- Outer body of a toy quadcopter, styled as a jet fighter, with a guard ring round each propeller. Heights are above the ground.
- Propellers: 211 mm across, at (±159, ±159), blades between 69 and 78.5. Keep 15 mm clear round the tips. A flat wall must meet the rings first.
- Size: 750 mm corner to corner over the rings; top below 140.
- It is carried by four plastic anchors on the diagonals, at radius 92. Each has a flat head, 8 x 19 x 1.4, with its underside at 59, on a neck that comes up from arms whose tops are at 47.5.
- A circuit board with its wires fills 56 x 72 mm at the centre, up to 78. The piece that joins the arms below it reaches up to 57, within a radius of 42.
- Mass: at most 180 g. The plant's only foam weighs 150 g a litre.
- Loads: its own weight at 5 g, and bumps.
- Yearly need: 30,000.

At 150 g a litre, 180 g buys 1.2 litres of foam, far less than the outline encloses. So the body is a shell of self-skinning polyurethane, which fills thin walls as a liquid. It is cored out from below, to a roof and walls of about 3 mm, and should weigh about 157 g.

The tool parts at height 62, in the plane of the rings. Outer faces have 2° of draft from there. The flat ends of boom and nose are drawn upright, and the toolmaker must lean them by the same 2°, which takes 0.3 mm at most.

Each ring is 300 mm outside and 248 inside, which leaves 18.5 mm round the tips, and its top at 79 just covers the blades. An open channel twists easily, so ten ribs at 45° tie its two walls together.

The tail boom ends at y = -306, 3 mm short of the rear rings' edge at -309, so a flat wall behind meets the rings first. A boom 8 mm longer would stand out 5 mm behind the rings and take the bump itself.

Three bulkheads stiffen the fuselage. The middle one is an arch up to 86, which clears the board. A solid block surrounds each anchor's head, and the foam is moulded round it, so no fastener has to hold in a thin wall.

The part in build123d (millimetres):

```python
"""Foam body."""

import functools
import math
from build123d import *

ROTOR_XY = 159  # rotor axes from the centre, along and across
ARM_ANGLES = (45, 135, 225, 315)  # front right, front left, rear left, rear right
ROD_Z = 45
DRAFT = 1  # the foam's core, and the moulded anchors
FINE_DRAFT = 0.75  # bulkheads, ribs and the anchors' webs
LEAD_IN = 0.3
UP = (Align.CENTER, Align.CENTER, Align.MIN)
FOAM_BOTTOM, FOAM_PARTING, RING_TOP, FOAM_TOP = 54, 62, 79, 120  # the rings stand just over the blades' tips
FOAM_DRAFT = 2  # the pebbled grain of the skin is left to the mould's texture
RING_R, BORE_R = 150, 124
RIM_ROUND, EDGE_ROUND, LIP_BEVEL = 5, 3, 0.7
WAIST_R = 40  # the hollow between two rings of one side
BROW_X, BROW_Y = 33, 245  # the arch between the front rings
CROTCH_X = 20  # where the rear rings part
DECK_X, DECK_CORNER, DECK_ROUND = 65, 12, 4
DECK_LEDGE_FRONT, DECK_LEDGE_REAR = 6, 1  # between the bores and the deck's walls
WINDOW = ((66, 21), (82, 35), (119, 20))  # corners of the half window
OVAL_X, OVAL_LENGTH, OVAL_WIDTH = 176, 54, 21
DECK_SPAN = 80
DECK_ROWS = ((-236, 71, 70, 68), (-222, 81, 80, 76), (-205, 85, 87, 82), (-180, 88, 91, 86), (-150, 90, 93, 89), (-110, 94, 95, 91), (-60, 99, 98, 94), (0, 102, 101, 95),
             (60, 101, 98, 90), (110, 98, 93, 83), (160, 94, 88, 78), (195, 90, 84, 73), (220, 84, 79, 69), (238, 77, 73, 66))
SPINE_ROWS = ((-180, 12, 81, 56), (-160, 22, 90, 56), (-140, 29, 98, 56), (-110, 33, 104, 56), (-70, 38, 110, 56), (-25, 41, 114, 56), (20, 40, 115, 56), (65, 37, 114, 56), (110, 32, 110, 56),
              (155, 29, 105, 56), (195, 26, 97, 56), (228, 23, 90, 56), (254, 19.5, 84, 56), (273, 14.5, 77, 56), (285, 10, 72, 57), (291, 6, 68, 59), (293.5, 2.5, 64.5, 60.5))
COCKPIT_BASE = 88
COCKPIT_ROWS = ((30, 12, 110), (50, 15, 115), (80, 18, 118), (110, 19, FOAM_TOP), (140, 18, 117), (168, 15, 110), (188, 11, 102), (200, 7, 94))
RUMP_ROWS = ((-274, 12, 66, 57), (-264, 21, 70, 57), (-254, 28, 74, 57), (-241, 32, 77, 57), (-228, 35, 80, 57), (-215, 34, 82, 57))
# The boom ends 3 short of the rear rings' edge, so that a flat wall meets the rings first
BOOM_ROWS = ((-306, 10, 70, 58), (-304, 13, 74, 57), (-299, 15.5, 77.5, 56), (-289, 16.5, 79.5, 56), (-280, 16.5, 80, 56), (-255, 16.5, 80.5, 56), (-232, 16.5, 81, 56), (-212, 16.5, 81, 56))
TAIL_TOP = 67
TAIL_PLANE = ((30, -205), (70, -270), (48, -272), (45, -307), (32, -307), (20, -293), (12, -298))
TAIL_CORNER, TAIL_ROUND = 4, 2.5
FOAM_ROOF, FOAM_WALL, CORE_ROUND = 3, 3.3, 2
DECK_HOLLOW_Y = (-209, 230)
SPINE_HOLLOW_END, BOOM_HOLLOW_END = (238, 14, 74), (-294, 5, 61)  # y, half width, top
RUMP_HOLLOW = ((-260, 17, 66), (-250, 24, 70), (-240, 27, 73), (-226, 29, 76), (-207, 28, 76))
BULKHEADS_Y, BULKHEAD_SPAN, BULKHEAD_FOOT = (-115, 115), 47, 61
ARCH_W, ARCH_TOP, ARCH_CORNER = 100, 86, 12  # the way for the board through the middle bulkhead
BRACES, BRACE_START, BRACE_PITCH, BRACE_SLANT, BRACE_RISE = 10, -46, 20, 45, 2
ANCHOR_R, ANCHOR_DEPTH, ANCHOR_HEAD, ANCHOR_BOSS, ANCHOR_CORE, ANCHOR_WEB = 92, 5, (8, 19), 5.4, 3.5, 2.4
ROD = 5
ROD_UNDER, ROD_OVER = ROD_Z - ROD / 2, ROD_Z + ROD / 2
STRAP_T = 2.8
STRAP_PITCH = 11
STRAP_GAP = 0.2
WALL = 1.4
BIG_PILOT = 1.6
BIG_SCREW_L = 8
CHANNEL_W = 5.1


def slope(angle):
    return math.tan(math.radians(angle))


def corners(x, y):
    return [(x, y), (-x, y), (-x, -y), (x, -y)]


def drafted(sketch, z0, z1, angle, neutral=None):
    """A prism of a flat sketch from z0 to z1. It has the sketch's size at z0 (or at neutral), and narrows toward z1."""
    with BuildPart() as prism:
        extrude(Pos(0, 0, z0) * sketch, z1 - z0, dir=(0, 0, 1))
        sides = [f for f in prism.faces() if abs(f.normal_at().Z) < 0.5]
        draft(sides, Plane((0, 0, z0 if neutral is None else neutral), z_dir=(0, 0, z1 - z0)), angle)
    return prism.part


def foam_slab(sketch, top):
    """A slab of foam that narrows both ways from the parting."""
    return drafted(sketch, FOAM_PARTING, top, FOAM_DRAFT) + drafted(sketch, FOAM_PARTING, FOAM_BOTTOM, FOAM_DRAFT)


def even(rows, count):
    """So many rows at even steps, on curves that pass through the given ones and never overshoot them."""
    steps = [math.hypot(b[0] - a[0], max(abs(v - u) for u, v in zip(a[1:], b[1:]))) for a, b in zip(rows, rows[1:])]
    rates = [[(v - u) / h for u, v in zip(a, b)] for a, b, h in zip(rows, rows[1:], steps)]
    slopes = [rates[0], *([2 * p * q / (p + q) if p * q > 0 else 0 for p, q in zip(a, b)] for a, b in zip(rates, rates[1:])), rates[-1]]
    out = []
    for i in range(count):
        s, k = i * sum(steps) / (count - 1), 0
        while k < len(steps) - 1 and s > steps[k]:
            s, k = s - steps[k], k + 1
        t, h = s / steps[k], steps[k]
        out.append([(1 + 2 * t) * (1 - t) ** 2 * a + t * (1 - t) ** 2 * h * p + t * t * (3 - 2 * t) * b + t * t * (t - 1) * h * q
                    for a, b, p, q in zip(rows[k], rows[k + 1], slopes[k], slopes[k + 1])])
    return out


def spindle(rows, mid, count=24):
    """A smooth body along y. Each section is two arches that meet, with draft, at the height mid; a row without a bottom has a flat one."""
    def arch(y, w, z):
        handle = (z - mid) * 4 / 3
        shoulder = w - abs(handle) * slope(FOAM_DRAFT)
        return Edge.make_bezier((w, y, mid), (shoulder, y, mid + handle), (-shoulder, y, mid + handle), (-w, y, mid))

    def section(y, w, top, bottom=None):
        return Wire([arch(y, w, top), arch(y, w, bottom) if bottom else Edge.make_line((-w, y, mid), (w, y, mid))])

    return Solid.make_loft([section(*row) for row in even(rows, count)])


def ring_plan():
    """Four rings and the webs between them, with the bores and windows."""
    waist_x = ROTOR_XY + math.sqrt((RING_R + WAIST_R) ** 2 - ROTOR_XY ** 2)
    share = RING_R / (RING_R + WAIST_R)
    touch_x, touch_y = ROTOR_XY + (waist_x - ROTOR_XY) * share, ROTOR_XY * (1 - share)
    rim_y = lambda x: ROTOR_XY + math.sqrt(RING_R ** 2 - (ROTOR_XY - x) ** 2)
    with BuildSketch() as plan:
        with BuildLine():
            for s in (1, -1):
                ThreePointArc((s * BROW_X, rim_y(BROW_X)), (s * ROTOR_XY, ROTOR_XY + RING_R), (s * touch_x, touch_y))
                ThreePointArc((s * touch_x, touch_y), (s * (waist_x - WAIST_R), 0), (s * touch_x, -touch_y))
                ThreePointArc((s * touch_x, -touch_y), (s * ROTOR_XY, -ROTOR_XY - RING_R), (s * CROTCH_X, -rim_y(CROTCH_X)))
            ThreePointArc((BROW_X, rim_y(BROW_X)), (0, BROW_Y), (-BROW_X, rim_y(BROW_X)))
            Line((CROTCH_X, -rim_y(CROTCH_X)), (-CROTCH_X, -rim_y(CROTCH_X)))
        make_face()
        fillet(plan.vertices().filter_by(lambda v: abs(v.X) < DECK_X), RIM_ROUND + 2)
        with Locations(*corners(ROTOR_XY, ROTOR_XY)):
            Circle(BORE_R, mode=Mode.SUBTRACT)
        with BuildSketch(mode=Mode.PRIVATE) as window:
            Polygon(*WINDOW[::-1], *[(x, -y) for x, y in WINDOW], align=None)
            fillet(window.vertices(), 1)
        with PolarLocations(0, 2):
            add(window.sketch, mode=Mode.SUBTRACT)
    return plan.sketch


def deck_plan(rear, front, less):
    """The fuselage between the four bores, or with less the room inside it."""
    with BuildSketch() as plan:
        with Locations((0, (rear + front) / 2)):
            Rectangle(2 * (DECK_X - less), front - rear)
        for y, ledge in ((ROTOR_XY, DECK_LEDGE_FRONT), (-ROTOR_XY, DECK_LEDGE_REAR)):
            with Locations((ROTOR_XY, y), (-ROTOR_XY, y)):
                Circle(BORE_R + ledge + less, mode=Mode.SUBTRACT)
        fillet(plan.vertices().filter_by(lambda v: abs(v.Y) < ROTOR_XY), DECK_CORNER - less)
    return plan.sketch


def deck_block(rear, front, less=0):
    """The right half of the deck: its crown falls toward nose and tail, and dips to a crease behind the spine."""
    def section(y, keel, half_way, side):
        keel, half_way, side = keel - less, half_way - less, side - less
        crown = Edge.make_bezier((0, y, keel), (DECK_SPAN / 2, y, 2 * half_way - (keel + side) / 2), (DECK_SPAN, y, side))
        return Wire([crown, *Wire.make_polygon([(DECK_SPAN, y, side), (DECK_SPAN, y, FOAM_BOTTOM), (0, y, FOAM_BOTTOM), (0, y, keel)], close=False).edges()])

    with BuildPart() as block:
        add(Solid.make_loft([section(*row) for row in DECK_ROWS]))
        add(drafted(deck_plan(rear, front, less), FOAM_PARTING + 2, FOAM_TOP, FOAM_DRAFT, FOAM_PARTING), mode=Mode.INTERSECT)
    return block.part


def deck_half():
    rear, front = DECK_ROWS[0][0] + 1, DECK_ROWS[-1][0] - 1
    with BuildPart() as deck:
        add(deck_block(rear, front))
        crown = deck.faces().filter_by(lambda f: f.normal_at().Z > 0.7).sort_by(SortBy.AREA)[-1]
        fillet([e for e in crown.edges() if e.center().X > 1 and rear + 1 < e.center().Y < front - 1], DECK_ROUND)
    return deck.part


def tail_plan():
    with BuildSketch() as plan:
        Polygon(*TAIL_PLANE[::-1], *[(-x, y) for x, y in TAIL_PLANE], align=None)
        fillet(plan.vertices(), TAIL_CORNER)
    return plan.sketch


def tail_planes():
    with BuildPart() as planes:
        add(foam_slab(tail_plan(), TAIL_TOP))
        fillet(planes.faces().sort_by(Axis.Z)[-1].edges(), TAIL_ROUND)
        chamfer(planes.faces().sort_by(Axis.Z)[0].edges(), LIP_BEVEL)
    return planes.part


def ring_plate():
    with BuildPart() as plate:
        add(foam_slab(ring_plan(), RING_TOP))
        for side in (1, -1):
            for z in (RING_TOP + 1, FOAM_BOTTOM - 1):
                flare = abs(z - FOAM_PARTING) * slope(FOAM_DRAFT)
                with BuildSketch(Plane.XY.offset(FOAM_PARTING)), Locations((side * OVAL_X, 0)):
                    Ellipse(OVAL_LENGTH / 2, OVAL_WIDTH / 2)
                with BuildSketch(Plane.XY.offset(z)), Locations((side * OVAL_X, 0)):
                    Ellipse(OVAL_LENGTH / 2 + flare, OVAL_WIDTH / 2 + flare)
                loft(ruled=True, mode=Mode.SUBTRACT)
        fillet(plate.faces().sort_by(Axis.Z)[-1].outer_wire().edges(), RIM_ROUND)
        fillet([e for w in plate.faces().sort_by(Axis.Z)[-1].inner_wires() for e in w.edges()], EDGE_ROUND)
        chamfer(plate.faces().sort_by(Axis.Z)[0].edges(), LIP_BEVEL)
    return plate.part


def inset(sketch):
    """A plan less the foam's wall."""
    with BuildSketch() as inner:
        add(sketch)
        offset(amount=-FOAM_WALL)
        split(bisect_by=Plane.YZ)
        mirror(about=Plane.YZ)
    return inner.sketch


def ring_channels():
    """The room under rings and webs."""
    top = RING_TOP - FOAM_ROOF
    with BuildPart() as room:
        add(drafted(inset(ring_plan()), FOAM_BOTTOM - 1, top, DRAFT, FOAM_PARTING))
        for side in (1, -1):
            for z in (FOAM_BOTTOM - 2, top + 1):
                wall = FOAM_WALL + (z - FOAM_PARTING) * slope(DRAFT) + 0.1
                with BuildSketch(Plane.XY.offset(z)), Locations((side * OVAL_X, 0)):
                    Ellipse(OVAL_LENGTH / 2 + wall, OVAL_WIDTH / 2 + wall)
            loft(ruled=True, mode=Mode.SUBTRACT)
        fillet(room.faces().sort_by(Axis.Z)[-1].edges(), CORE_ROUND)
    return room.part


def inner_rows(rows):
    return [(y, w - FOAM_WALL, top - FOAM_WALL) for y, w, top, *bottom in rows]


def bulkhead(y, span, foot):
    with BuildSketch() as plan, Locations((0, y)):
        Rectangle(2 * span, FOAM_ROOF)
    return drafted(plan.sketch, foot, FOAM_TOP, -FINE_DRAFT)


def anchor_places():
    return [Rot(0, 0, a) * Pos(ANCHOR_R, 0, 0) for a in ARM_ANGLES]


def foam_ribs():
    """Three bulkheads keep the fuselage in shape, the middle one as an arch over the board; a solid block holds each anchor."""
    with BuildPart() as ribs:
        add(bulkhead(0, WINDOW[0][0], FOAM_BOTTOM - 2))
        with BuildSketch(Plane.XZ) as arch:
            with Locations((0, FOAM_BOTTOM - 3)):
                Trapezoid(ARCH_W, ARCH_TOP - FOAM_BOTTOM + 3, 90 - 3 * FOAM_DRAFT, align=UP[1:])
            fillet(arch.vertices().group_by(Axis.Y)[-1], ARCH_CORNER)
        extrude(amount=2 * FOAM_ROOF, both=True, mode=Mode.SUBTRACT)
        with BuildSketch(mode=Mode.PRIVATE) as block, Locations((FOAM_ROOF / 2, 0)):
            RectangleRounded(ANCHOR_HEAD[0] + 3 * FOAM_ROOF, ANCHOR_HEAD[1] + 2 * FOAM_ROOF, FOAM_ROOF)
        with Locations(*anchor_places()):
            add(drafted(block.sketch, FOAM_BOTTOM - 2, FOAM_TOP, -DRAFT))
        for y in BULKHEADS_Y:
            add(bulkhead(y, BULKHEAD_SPAN, BULKHEAD_FOOT))
    return ribs.part


def ring_braces():
    """The ribs in the free arc of each ring, slanted to and fro."""
    with BuildSketch() as plan:
        Rectangle((RING_R - BORE_R) / math.cos(math.radians(BRACE_SLANT)), FOAM_ROOF)
    brace = drafted(plan.sketch, FOAM_BOTTOM + BRACE_RISE, RING_TOP, -FINE_DRAFT)
    one_ring = [Pos(ROTOR_XY, ROTOR_XY) * Rot(0, 0, BRACE_START + k * BRACE_PITCH) * Pos((RING_R + BORE_R) / 2, 0) * Rot(0, 0, BRACE_SLANT * (-1) ** k) * brace for k in range(BRACES)]
    front = one_ring + [rib.mirror(Plane.YZ) for rib in one_ring]
    return front + [rib.mirror(Plane.XZ) for rib in front]


def foam_hollow():
    deck = deck_block(*DECK_HOLLOW_Y, FOAM_WALL)
    with BuildPart() as room:
        add(ring_channels())
        add(ring_braces(), mode=Mode.SUBTRACT)
        add(drafted(inset(tail_plan()), FOAM_BOTTOM - 1, TAIL_TOP - FOAM_ROOF, DRAFT, FOAM_PARTING))
        add(deck + deck.mirror(Plane.YZ))
        add(spindle([*inner_rows(SPINE_ROWS[:-6]), SPINE_HOLLOW_END], FOAM_PARTING, 40))
        add(spindle(inner_rows(COCKPIT_ROWS), COCKPIT_BASE))
        add(spindle([BOOM_HOLLOW_END, *inner_rows(BOOM_ROWS[4:-1]), (DECK_HOLLOW_Y[0] + 2, *inner_rows(BOOM_ROWS)[-1][1:])], FOAM_BOTTOM + 1))
        add(spindle(RUMP_HOLLOW, FOAM_BOTTOM + 2))
        add(foam_ribs(), mode=Mode.SUBTRACT)
    return room.part


@functools.cache
def make_foam_body():
    with BuildPart() as body:
        add(ring_plate())
        add(tail_planes())
        deck = deck_half()
        add(deck + deck.mirror(Plane.YZ))
        add(spindle(SPINE_ROWS, FOAM_PARTING, 60))
        add(spindle(COCKPIT_ROWS, COCKPIT_BASE))
        add(spindle(RUMP_ROWS, FOAM_PARTING))
        add(spindle(BOOM_ROWS, FOAM_PARTING, 36))
        add(foam_hollow(), mode=Mode.SUBTRACT)
        with Locations(*anchor_places()):
            add(make_foam_anchor(), mode=Mode.SUBTRACT)
    return body.part


def turned(points):
    """A half section (r, z) revolved about z."""
    with BuildPart() as ring:
        with BuildSketch(Plane.XZ):
            Polygon(*points, align=None)
        revolve(axis=Axis.Z)
    return ring.part


def boss(x, y, d, z0, z1, angle=DRAFT):
    """A round boss or pin, d across at z0, that narrows toward z1."""
    r0, r1 = d / 2, d / 2 - abs(z1 - z0) * slope(angle)
    return Pos(x, y) * turned([(0, z0), (r0, z0), (r1, z1), (0, z1)])


def pilot(x, y, d, z0, z1, angle=0):
    """A cored hole from its mouth at z0 to z1, with a lead-in; a deep one has draft, and is d across half way down."""
    way, lean = math.copysign(LEAD_IN, z1 - z0), abs(z1 - z0) / 2 * slope(angle)
    return Pos(x, y) * turned([(0, z0), (d / 2 + lean + LEAD_IN, z0), (d / 2 + lean, z0 + way), (d / 2 - lean, z1), (0, z1)])


def strap_screws():
    """Where a strap's two screws stand, to each side of a rod that runs along x."""
    return [(0, STRAP_PITCH / 2), (0, -STRAP_PITCH / 2)]


@functools.cache
def make_foam_anchor():
    """A saddle that sits on a rod, which runs along x, with two bosses for the strap under it. Its head lies inside the foam."""
    foot, head, pilot_end = ROD_UNDER + STRAP_GAP, FOAM_BOTTOM + ANCHOR_DEPTH, ROD_UNDER - STRAP_T + BIG_SCREW_L + 1
    with BuildPart() as anchor:
        with BuildSketch(Plane.XY.offset(head)):
            RectangleRounded(*ANCHOR_HEAD, 2)
        extrude(amount=WALL)
        with BuildSketch(mode=Mode.PRIVATE) as web:
            Rectangle(ANCHOR_WEB, STRAP_PITCH)
        add(drafted(web.sketch, foot, head, -FINE_DRAFT))
        for x, y in strap_screws():
            add(boss(x, y, ANCHOR_BOSS, foot, head, -DRAFT))
            add(boss(x, y, ANCHOR_CORE, head + WALL, FOAM_BOTTOM + WALL), mode=Mode.SUBTRACT)
            add(boss(x, y, BIG_PILOT - 0.1, pilot_end, FOAM_BOTTOM), mode=Mode.SUBTRACT)
            add(pilot(x, y, BIG_PILOT, foot, pilot_end), mode=Mode.SUBTRACT)
        half = CHANNEL_W / 2
        with BuildSketch(Plane.YZ):
            Polygon((-half - LEAD_IN, foot), (half + LEAD_IN, foot), (half + 0.1, foot + LEAD_IN), (half, ROD_OVER), (-half, ROD_OVER), (-half - 0.1, foot + LEAD_IN), align=None)
        extrude(amount=ANCHOR_BOSS, both=True, mode=Mode.SUBTRACT)
    return anchor.part


result = make_foam_body()
```
